The drive shaft of a slide's toothed belt needs one part that holds both its bearings in line, 2,000 a year. Taking the shaft's axis and the belt's middle as datum, a bearing of 10 x 26 x 8 mm ends flush with the part's face 33 mm to the motor's side, and one of 8 x 19 x 6 mm floats between 18 and 24 mm to the other; the 20 mm pulley with its hub, 9 mm to the first side and 16 mm to the second, is fitted from above. A wall 26.5 mm in front has holes for M4 at 24 mm to each side, 12 mm up and down, and 6 mm pins 5 mm proud, 2 mm up; a motor plate on the 33 mm face needs M4 threads 11 mm fore and aft, 14 mm up and down. The belt pulls up to 700 N toward the wall, and a shell leaves 21 mm above and below, 51 mm behind the wall and 47 mm on the far side.

Two bearings in line call for one piece bored in one setting, so I mill this from 6061. The three bores step down from the motor's side: 26 mm for the locating bearing, 22 mm as its shoulder, then 19 mm right through. The far bearing can float, as its bore is 13 mm long for a 6 mm ring.

The shape is a U, 49.5 x 63 x 40 mm. Cheeks of 22.5 and 13 mm hold the bearings, and a 7 mm web joins them at the back. The gap is open to the wall for the belt, and above for fitting the pulley.

The pull presses both cheeks onto the wall, about 290 N on one and 410 N on the other, so the four screws only hold the block in place. A 6 mm hole and a slot, both 7 mm deep, take the pins and set its position. The pins are 0.02 mm under size, so with two round holes the 48 mm between them could differ by only 0.02 mm from wall to block; at ±0.02 mm on each part it can differ by 0.04 mm, and some blocks wouldn't go on. So the seat on the motor's side is a slot 6 mm wide and 7 mm long that points at the hole, which allows a difference of 0.5 mm either way. All M4 threads are 9 mm deep.

The model, in OpenSCAD:

```openscad
// Pulley block. x and z from the drive shaft's axis.

$fn = 96;
eps = 0.01;

BODY_X = 37;
BODY_L = 720;
PIN_Y = 24;
PIN_Z = 28;
PIN_SPIGOT_D = 6;
PIN_PILOT_L = 5;
DRIVE_LEDGE_L = 33.5;
NOTCH_EDGE = -33;  // y of the face that takes the motor plate
AXIS_Z = 26;
DRIVE_X = 817;
// 698 and 6000: bore, outside, width, inner ring
SMALL_BEARING = [8, 19, 6, 11.5];
LARGE_BEARING = [10, 26, 8, 15.1];
PULLEY_BLOCK_L = 49.5;
PULLEY_BLOCK_Y = 30;
PULLEY_BLOCK_H = 40;
GAP_Y = [-10.5, 17];
GAP_L = 42.5;
BLOCK_SCREW_DZ = 12;
MOUNT_SCREW = [11, 14];
BEARING_SHOULDER_D = 22;
LEAD_IN = 0.3;
SCREW_D = 4;
PITCH = 0.7;
DRILL_POINT = 140;
SIDES = [-1, 1];
OUT = [0, 90, 0];   // rotations that turn +z to +x, +y and -y
FAR = [-90, 0, 0];
NEAR = [90, 0, 0];

JOINT_X = BODY_X + BODY_L;
PULLEY_BLOCK_X = JOINT_X + DRIVE_LEDGE_L - DRIVE_X;
BLOCK_THREAD_DEPTH = 9;
PILOT_HOLE_DEPTH = PIN_PILOT_L + 2;
PILOT_SLOT_L = 7;  // the pin on the motor's side only clocks, in a slot that points at the other

x = PULLEY_BLOCK_X;
h = PULLEY_BLOCK_H / 2;
deep = PULLEY_BLOCK_Y - NOTCH_EDGE;

module at(mouth, along) {
    translate(mouth) rotate(along) children();
}

module hole(d, depth) {
    translate([0, 0, -eps]) cylinder(d = d, h = depth + eps);
}

module drilled(d, depth) {
    r = d / 2;
    rotate_extrude()
        polygon([[0, -eps], [r, -eps], [r, depth], [0, depth + r / tan(DRILL_POINT / 2)]]);
}

// Blind threads, drilled three pitches deeper.
module tapped(d, thread) {
    hole(d, thread);
    drilled(d - PITCH, thread + 3 * PITCH);
}

module lead_in(d) {
    r = d / 2 + LEAD_IN + eps;
    translate([0, 0, -eps]) cylinder(r1 = r, r2 = 0, h = r);
}

difference() {
    translate([x, NOTCH_EDGE, -h])
        cube([PULLEY_BLOCK_L, deep, PULLEY_BLOCK_H]);

    translate([x - eps, GAP_Y[0], -h - eps])
        cube([GAP_L + eps, GAP_Y[1] - GAP_Y[0], PULLEY_BLOCK_H + 2 * eps]);

    at([0, NOTCH_EDGE, 0], FAR) {
        hole(LARGE_BEARING[1], LARGE_BEARING[2]);
        hole(BEARING_SHOULDER_D, -NOTCH_EDGE);
        hole(SMALL_BEARING[1], deep + eps);
        lead_in(LARGE_BEARING[1]);
    }
    at([0, PULLEY_BLOCK_Y, 0], NEAR) lead_in(SMALL_BEARING[1]);

    for (i = SIDES, j = SIDES) {
        at([i * MOUNT_SCREW[0], NOTCH_EDGE, j * MOUNT_SCREW[1]], FAR)
            tapped(SCREW_D, BLOCK_THREAD_DEPTH);
        at([x, i * PIN_Y, j * BLOCK_SCREW_DZ], OUT)
            tapped(SCREW_D, BLOCK_THREAD_DEPTH);
    }

    at([x, PIN_Y, PIN_Z - AXIS_Z], OUT) drilled(PIN_SPIGOT_D, PILOT_HOLE_DEPTH);

    // takes up the error in the pins' distance
    at([x, -PIN_Y, PIN_Z - AXIS_Z], OUT)
        hull()
            for (j = SIDES)
                translate([0, j * (PILOT_SLOT_L - PIN_SPIGOT_D) / 2, 0])
                    hole(PIN_SPIGOT_D, PILOT_HOLE_DEPTH);
}
```
